Hold a live welding torch on a robot without letting current reach the arm. Zero is the front face of the metal mount, 88 mm across with a 60 mm bore. On it, M5 x 70 screws stand on a 72 mm circle at 30°, 150° and 270° and need 51 mm of their length behind zero; two 4 mm dowels stand 4 mm proud at 37 mm radius, at 210° and 330°. The torch body is 32 mm thick and reaches to 60; its flange lies behind zero, with M4 screws on a 43 mm circle at 90°, 210° and 330°, reaching 12 mm forward, and a 4 mm dowel at 270°, 21.5 mm out. Its set screws face 180°, at 6, 41 and 53. A jacketed neck, 16 mm thick, leaves in front. A sensor collar with a 50 mm bore sits from 58 to 82, its set screw at 180°, at 70. 800 a year.

The cap is insulator and structure at once, so it is turned from phenolic laminate, which stands the torch's warmth and holds a thread.

A 32 mm bore, 61 deep, takes the body, and a 16.5 mm hole lets the jacketed neck out. The body is screwed on from behind into M4 threads 14 mm deep; 12 mm of engagement makes up for the soft material.

The base is 86 mm across for the mount's screws. Their heads sit in three flutes at height 19, which leaves the 51 mm they need. Above 28 the outside tapers to 56 mm. At 58 it steps down to 49.9 mm, and this 3 mm shoulder sets the sensor collar's height.

Three 6.6 mm holes at 180° let a key reach the body's set screws while these stay deep inside the insulation. A fourth hole, 6 mm wide and 3 deep, takes the tip of the collar's screw, so the sensor returns to the same angle. Dowel holes of 4.03 mm clock mount and body.

The model, in CadQuery:

```python
"""Torch cap."""

import math
import cadquery as cq

PITCH = {4: 0.7}
CLEAR = {5: 5.5, 6: 6.6}
LEAD_IN = 0.5


def polar(r, angle):
    return (r * math.cos(math.radians(angle)), r * math.sin(math.radians(angle)))


def ring(circle, count, start=0):
    return [polar(circle / 2, start + 360 * k / count) for k in range(count)]


DOWEL = 4
DOWEL_PLAY = 0.03
DOWEL_SLIP = DOWEL + DOWEL_PLAY
INSULATOR_T = 13
MOUNT_H = 41
CAP_H, CAP_NECK, CAP_SEAT = 82, 50, 19
TORCH_HOLES = ring(72, 3, 30)
TORCH_DOWELS = [polar(37, angle) for angle in (210, 330)]
JACKET_D = 16
NECK_START = 80
NECK_SEAT = 34
NECK_SCREWS = (15, 27)
BODY_D = 32
BODY_FLANGE_T = 8
BODY_HOLES = ring(43, 3, 90)
BODY_DOWEL = (0, -21.5)
PIN_SCREW = 14
COLLAR_H = 24
COLLAR_AT = 112


def stepped_holes(points, d, depth, pilot_d, pilot_depth):
    """Cutters for blind holes up from the bottom face: the full size, then the pilot drill and its point."""
    tip = pilot_depth + pilot_d / 2 * math.tan(math.radians(20))
    cutter = (
        cq.Workplane("XZ")
        .polyline([(0, 0), (d / 2, 0), (d / 2, depth), (pilot_d / 2, depth), (pilot_d / 2, pilot_depth), (0, tip)])
        .close()
        .revolve(360, (0, 0, 0), (0, 1, 0))
        .val()
    )
    return cq.Workplane("XY").pushPoints(points).eachpoint(lambda loc: cutter.moved(loc))


TORCH_CAP_AT = INSULATOR_T + MOUNT_H
NECK_FLOOR = NECK_START - TORCH_CAP_AT  # in cap and body
BODY_L = NECK_FLOOR + NECK_SEAT
NECK_SCREW_HOLES, PIN_SCREW_HOLE = [(0, NECK_FLOOR + z) for z in NECK_SCREWS], (0, PIN_SCREW - BODY_FLANGE_T)
COLLAR_SPOT = CAP_NECK / 2 - 3  # the collar's screw stands in a hole of the cap
TORCH_CAP_PROFILE = [
    (BODY_D / 2 + LEAD_IN, 0),
    (43, 0),
    (43, 28),
    (CAP_NECK / 2 + 3, 46),
    (CAP_NECK / 2 + 3, COLLAR_AT - TORCH_CAP_AT),
    (CAP_NECK / 2 - 0.05, COLLAR_AT - TORCH_CAP_AT),
    (CAP_NECK / 2 - 0.05, CAP_H - 1),
    (CAP_NECK / 2 - 1, CAP_H),
    (JACKET_D / 2 + 0.25, CAP_H),
    (JACKET_D / 2 + 0.25, BODY_L + 1),
    (BODY_D / 2, BODY_L + 1),
    (BODY_D / 2, LEAD_IN),
]

piece = cq.Workplane("XZ").polyline(TORCH_CAP_PROFILE).close().revolve(360, (0, 0, 0), (0, 1, 0))

# screw flutes
piece = piece.cut(
    cq.Workplane("XY", origin=(0, 0, CAP_SEAT)).pushPoints(ring(80, 3, 30)).circle(18 / 2).extrude(44 - CAP_SEAT)
)

# screws
piece = piece.cut(cq.Workplane("XY").pushPoints(TORCH_HOLES).circle(CLEAR[5] / 2).extrude(CAP_SEAT + 1))

# body screws
piece = piece.cut(stepped_holes(BODY_HOLES, 4, 14, round(4 - PITCH[4] + 0.01, 1), 14 + 3 * PITCH[4]))

# dowels
piece = piece.cut(stepped_holes([*TORCH_DOWELS, BODY_DOWEL], DOWEL_SLIP, 5, round(DOWEL_SLIP - 0.2, 1), 5 + 1))

# neck screws
piece = piece.cut(
    cq.Workplane("YZ", origin=(-36, 0, 0)).pushPoints(NECK_SCREW_HOLES).circle(CLEAR[6] / 2).extrude(22)
)

# power pin screw
piece = piece.cut(
    cq.Workplane("YZ", origin=(-43, 0, 0)).pushPoints([PIN_SCREW_HOLE]).circle(CLEAR[6] / 2).extrude(29)
)

# collar screw
piece = piece.cut(
    cq.Workplane("YZ", origin=(-CAP_NECK / 2, 0, 0))
    .center(0, COLLAR_AT + COLLAR_H / 2 - TORCH_CAP_AT)
    .circle(6 / 2)
    .extrude(CAP_NECK / 2 - COLLAR_SPOT)
)

result = piece
```
